This is the back of a palletizer's control cabinet, where air, mains and signals come in. Measure from the bottom edge and the middle of the width, with + to the left as seen from behind.

- It closes the space between two side frames 476.2 mm apart and 960 mm high, whose upper rear corner has a radius of 18 mm.
- The removable top cover begins 35 mm in from the rear face. A strip under this wall's top edge carries the cover; its three M4 screws lie 8 mm from the edge, 160 mm apart.
- M22 fittings: air at +100 and +140, 115 up; mains at +170, 80 up; sockets at +90 and -110, 62 up.
- Ejector exhaust, G1 thread: -25, 440 up.
- Air-treatment unit of under 1 kg outside: two M4 screws at +25, 172 and 232 up.
- Ejector and valves, about 1.5 kg, hang inside on studs welded on later.
- Dusty, dry hall; 200 a year.

One sheet can be both the wall and the rear edge of the cabinet's top, so there is no seam along that corner. I use 1.9 mm DC01, laser cut and then rolled over at the top to the side frames' 18 mm radius. It is soft enough to roll and takes welded studs and powder coat.

The rolled edge runs 35 mm in and ends where the cover begins. About 17 mm of it is flat, which gives the three 4.5 mm screw holes a level seat 8 mm from the edge.

The five M22 fittings get 22.5 mm holes. The exhaust gets 34 mm, just over its 33.25 mm thread. The air unit's two holes are 5.4 mm, for self-clinching M4 nuts, since 1.9 mm of sheet is too thin for a useful thread and the unit is then screwed on from outside. The large holes are laser cut in the flat sheet; those for nuts and screws are drilled.

CAD program (build123d, mm):

```python
"""Rear wall. Its bottom edge lies at z = 200 and its rear face at x = -230; y = 0 is the middle of the width, and +y is to the left as seen from behind."""

import math
from build123d import *

DECK_Z = 200
SHEET = 1.9
CAB_REAR, CAB_FRONT, CAB_W, CAB_TOP = -230, 770, 480, 1160
SLOPE_X, SLOPE = 385, 36
NOSE_Z = CAB_TOP - (CAB_FRONT - SLOPE_X) * math.tan(math.radians(SLOPE))
REAR_R, BROW_R, NOSE_R = 18, 60, 110
INNER_W = CAB_W - 2 * SHEET
COVER_REAR = -195
LEDGE_SCREW_AT, LEDGE_PITCH = 8, 160  # its screws, from the seam
PANEL_HOLE = 22.5  # IEC 60947-5-1
REGULATOR_Y = 25
REGULATOR_Z = 402
REGULATOR_PITCH = 60
AIR_INLETS, MAINS_INLET = [(100, 315), (140, 315)], (170, 280)  # where the tubes and the cord end
SIGNAL_INLET = (90, 262)  # the conveyor's and the pallets' sensors plug in here
SAFETY_INLET = (-110, 262)  # and here the cell's scanner or light curtain, and the stop buttons at the pallets
EJECTOR_Y = -25
EJECTOR_Z = 660
VENT_Z, VENT_HOLE = EJECTOR_Z - 20, 34  # the ejector blows out through the rear wall
CLEAR = {2.5: 2.9, 3: 3.4, 4: 4.5, 5: 5.5, 6: 6.6, 8: 9, 10: 11, 12: 13.5}
CLINCH = {4: (5.4, 7.9), 5: (6.4, 8.7)}  # self-clinching nuts: shank and hole, body
DOWN = (Align.CENTER, Align.CENTER, Align.MAX)
CUT = Mode.SUBTRACT


def facing(origin, z_dir, x_dir=None):
    return Location(Plane(origin, x_dir=x_dir, z_dir=z_dir))


def holes(places, d, depth):
    with Locations(*places):
        Cylinder(d / 2, depth, align=DOWN, mode=CUT)


def side_outline(inset=0.0, sill=0.0, radii=(REAR_R, BROW_R, NOSE_R), others=0.0):
    """The cabinet's side, as (x, z), inset from its edges and raised by sill."""
    a = math.radians(SLOPE)
    corners = [(CAB_REAR + inset, CAB_TOP - inset), (SLOPE_X - inset * math.tan(a / 2), CAB_TOP - inset), (CAB_FRONT - inset, NOSE_Z - inset * math.tan(math.pi / 4 - a / 2)),
               (CAB_FRONT - inset, DECK_Z + sill), (CAB_REAR + inset, DECK_Z + sill)]
    with BuildSketch() as sketch:
        Polygon(*corners[::-1], align=None)
        for (x, z), r in zip(corners, (*radii, others, others)):
            if r:
                fillet(sketch.vertices().sort_by_distance((x, z, 0))[0], r)
    return sketch.sketch


def shell_strip(x0, x1):
    """The part of the cabinet's skin between two stations."""
    with BuildSketch(Plane.XZ) as strip:
        add(side_outline())
        add(side_outline(SHEET, -1, (REAR_R - SHEET, BROW_R - SHEET, NOSE_R - SHEET)), mode=CUT)
        with Locations(((x0 + x1) / 2, CAB_TOP / 2)):
            Rectangle(x1 - x0, 2 * CAB_TOP, mode=Mode.INTERSECT)
    return strip.sketch


def on_rear(y, z):
    return facing((CAB_REAR, y, z), (-1, 0, 0), (0, -1, 0))


REAR_LEDGE = Pos(COVER_REAR, 0, CAB_TOP)


def ledge_screws(at=Pos(), z=0):
    return [at * Pos(-LEDGE_SCREW_AT, k * LEDGE_PITCH, z) for k in (-1, 0, 1)]


REAR_NUTS = [(REGULATOR_Y, REGULATOR_Z + way * REGULATOR_PITCH / 2) for way in (-1, 1)]
REAR_HOLES = [(*at, PANEL_HOLE) for at in (*AIR_INLETS, MAINS_INLET, SIGNAL_INLET, SAFETY_INLET)] + [(EJECTOR_Y, VENT_Z, VENT_HOLE)]

with BuildPart() as wall:
    extrude(shell_strip(CAB_REAR - 1, COVER_REAR), INNER_W / 2, both=True)
    for y, z, d in REAR_HOLES:
        holes([on_rear(y, z)], d, SHEET)
    holes([on_rear(*at) for at in REAR_NUTS], CLINCH[4][0], SHEET)
    holes(ledge_screws(REAR_LEDGE), CLEAR[4], SHEET)

result = wall.part
```
